- Equipment deck inside a blimp's gondola; it also anchors the four fan arms.
- Datum: x forward, y left, from the gondola's middle. Top face at z 76.
- Room: 112.4 between side frames, end walls at x ±160.
- Side frames have slots 20.2 long at x −125, −55, 60, 130.
- Arm clamps rise from below on tongues 12 × 6.2, long side along the arm, at (±32, 0) and (13, ±32). M2 screws stand 6 each side of each arm. The side clamps pull or push with 125 N; two ribs are glued below, beside them.
- M3 standoffs at (−125, ±26), (−25, ±26), (85, ±22), (110, ±14).
- Battery socket 5.2 × 10.2 at (−142, 34), long side across.
- The controller, between x −130 and −20, must be reachable from below. A range sensor's lead must pass near (−6, −40), and a camera on a 30 × 20 board near the front.
- One a year, indoors.

Flat equipment and a single unit point to laser-cut plywood. It is 2 mm thick, because the ribs, not the sheet, carry the side clamps' 125 N across to the frames.

The tray is 320 × 112.4 mm and fills the room between the walls. Four 20 mm tabs a side reach 3 mm into the side frames.

Each clamp gets a slot 12.2 × 6.4 mm, so the tongue sets the arm's position and direction. The screw holes, at 2.4 mm, only have to clear.

A 70 × 92 mm window opens the controller's underside. Its edge lies 7 mm from the centres of the aft standoffs, which leaves wood for their screws. A 33 × 92 mm window near the front passes the camera, and a 10 × 22 mm one at the right passes a sensor's lead. Window corners have a 4 mm radius so that cracks don't start there.

The socket's hole has 0.2 mm of play. Two millimetres of wood gives the socket little to hold on to, so its pull needs a separate support.

The part in build123d (millimetres):

```python
"""Tray, drawn with its underside at z = 0, which is z 74 in the gondola; x and y are the gondola's."""

from build123d import *

WIDTH = 120
END_X = 162
SKIN, PANEL, PLY = 0.8, 2, 3  # birch plywood: side skins; walls, floor, tray and ribs; side frames, bulkheads and deck
PLAY = 0.2  # in slots and notches
WINDOW_R = 4
TAB = 20
TRAY_TABS = [-125, -55, 60, 130]
TRAY_WINDOWS = [(-118, -48, -46, 46), (-11, -1, -46, -24), (62, 76, -46, 46), (122, 155, -46, 46)]  # x from, to; y from, to
ARM_Z = 81
CROSS_X = 13
CLAMP_AT = 32
CLAMP_L = 12
CLAMP_PITCH = 12
TONGUE_W = 6.2
M2_HOLE = 2.4
M3_HOLE = 3.2
BOARD_X = -75
BOARD_HOLES = (100, 52)
PLUGS = {"Battery": (10.2, 5.2, 10, 4), "Power": (7.9, 8.5, 9.4, 7), "Arming": (11.9, 8.5, 9.4, 7), "Motor": (5.9, 4.5, 6, 2), "Camera": (7.9, 4.5, 6, 2), "Signal": (9.9, 4.5, 6, 2)}  # XT30, JST VH with 2 and 3 pins, and JST PH with 2, 3 and 4 pins
RADIO_X = 85
RADIO_PITCH = 44
INERTIAL_X = 110
INERTIAL_PITCH = 28
PACK_PORT = (-142, 34)
INSIDE = WIDTH / 2 - SKIN - PLY  # half the room between the side frames
ARMS = {"fore": Pos(0, 0, ARM_Z), "aft": Pos(0, 0, ARM_Z) * Rot(0, 0, 180), "left": Pos(CROSS_X, 0, ARM_Z) * Rot(0, 0, 90), "right": Pos(CROSS_X, 0, ARM_Z) * Rot(0, 0, -90)}
CLAMPS = {name: arm * Pos(CLAMP_AT, 0, 0) for name, arm in ARMS.items()}
CLAMP_SCREWS = [clamp * Rot(0, 0, turn) * Pos(0, CLAMP_PITCH / 2, 0) for clamp in CLAMPS.values() for turn in (0, 180)]
STANDOFFS = [(BOARD_X + i * BOARD_HOLES[0] / 2, j * BOARD_HOLES[1] / 2) for i in (-1, 1) for j in (-1, 1)] + [(x, j * pitch / 2) for x, pitch in ((RADIO_X, RADIO_PITCH), (INERTIAL_X, INERTIAL_PITCH)) for j in (-1, 1)]

with BuildPart() as tray:
    with BuildSketch():
        Rectangle(2 * (END_X - PANEL), 2 * INSIDE)
        with Locations(*[(x, 0) for x in TRAY_TABS]):
            Rectangle(TAB, 2 * (INSIDE + PLY))
        for x0, x1, y0, y1 in TRAY_WINDOWS:
            with Locations(((x0 + x1) / 2, (y0 + y1) / 2)):
                RectangleRounded(x1 - x0, y1 - y0, WINDOW_R, mode=Mode.SUBTRACT)
        with Locations(*[Pos(0, 0, -ARM_Z) * clamp for clamp in CLAMPS.values()]):
            Rectangle(CLAMP_L + PLAY, TONGUE_W + PLAY, mode=Mode.SUBTRACT)  # locates a clamp by its tongue
        with Locations(*[(screw.position.X, screw.position.Y) for screw in CLAMP_SCREWS]):
            Circle(M2_HOLE / 2, mode=Mode.SUBTRACT)
        with Locations(*STANDOFFS):
            Circle(M3_HOLE / 2, mode=Mode.SUBTRACT)
        with Locations(PACK_PORT):
            Rectangle(PLUGS["Battery"][1] + PLAY, PLUGS["Battery"][0] + PLAY, mode=Mode.SUBTRACT)  # XT30 socket
    extrude(amount=PANEL)

result = tray.part
```
